This beam joins the tops of a palletizer's two front posts and carries its chain hoist; 20 are needed a year. Measured from the middle of the gap, on the posts' centre line and level with their tops, the posts' inner faces are at y = ±800 mm, and a 3 mm end cap goes between beam and post at each end. A 12 mm gearbox plate lies on top, held by M8 screws at x = -25 and 75, y = -660 and -620. A bearing riser 60 mm wide is welded on top at y = 765. Two rubber buffers with M8 studs hang below at x = 0, y = ±740. The hoist presses down with up to about 3 kN near each end and twists with 204 N m, and a carriage driven into the buffers pushes up with at most 7 kN in all. The beam may reach 120 mm below the post tops.

The vertical loads act within about 60 mm of the posts, so bending is small. With 3.5 kN at a buffer, 60 mm from the post, the moment is 210 N m, and a 150 x 100 x 8 tube has a section modulus of about 110 cm³: under 2 MPa. The seats decide the section.

I lay the 150 mm side flat, from x = -50 to 100, so that all four gearbox screws land on the top face. The closed section also suits the hoist's twist. The 8 mm wall gives M8 a full diameter of thread, so the holes are tapped straight into it and no nuts have to be reached inside a closed tube.

S235 hollow section, sawn to 1594 mm, leaves room for the two caps. Four holes on top and two below are all the machining. The beam is then welded in and painted with the tower.

CAD program (CadQuery, mm):

```python
"""Head beam. The origin is in the middle of the tube, which lies at x = 25 from the posts' centre line and 50 mm below their tops."""

import cadquery as cq

SIDES = (-1, 1)
POST_W, POST_H = 100, 100
HEAD_BEAM_W, HEAD_BEAM_H, HEAD_BEAM_WALL = 150, 100, 8
POST_Y = 850
INNER_Y = POST_Y - POST_H / 2
CAP_T = 3
HEAD_BEAM_X = (HEAD_BEAM_W - POST_W) / 2
TOP_BUFFER_Y = 740
GEARBOX_SCREWS = [(x, y) for x in (-25, 75) for y in (-660, -620)]


def tube(w, h, wall, length):
    """A cold-formed hollow section along the y axis, centred on the origin."""
    bore = (
        cq.Workplane("XY")
        .box(w - 2 * wall, length, h - 2 * wall)
        .edges("|Y")
        .fillet(wall)
    )
    return (
        cq.Workplane("XY")
        .box(w, length, h)
        .edges("|Y")
        .fillet(2 * wall)
        .cut(bore)
    )


result = (
    tube(HEAD_BEAM_W, HEAD_BEAM_H, HEAD_BEAM_WALL, 2 * (INNER_Y - CAP_T))
    .faces(">Z")
    .workplane(origin=(0, 0, 0))
    .pushPoints([(x - HEAD_BEAM_X, y) for x, y in GEARBOX_SCREWS])
    .hole(8, HEAD_BEAM_WALL)
    .faces("<Z")
    .workplane(origin=(0, 0, 0))
    .pushPoints([(-HEAD_BEAM_X, s * TOP_BUFFER_Y) for s in SIDES])
    .hole(8, HEAD_BEAM_WALL)
)
```
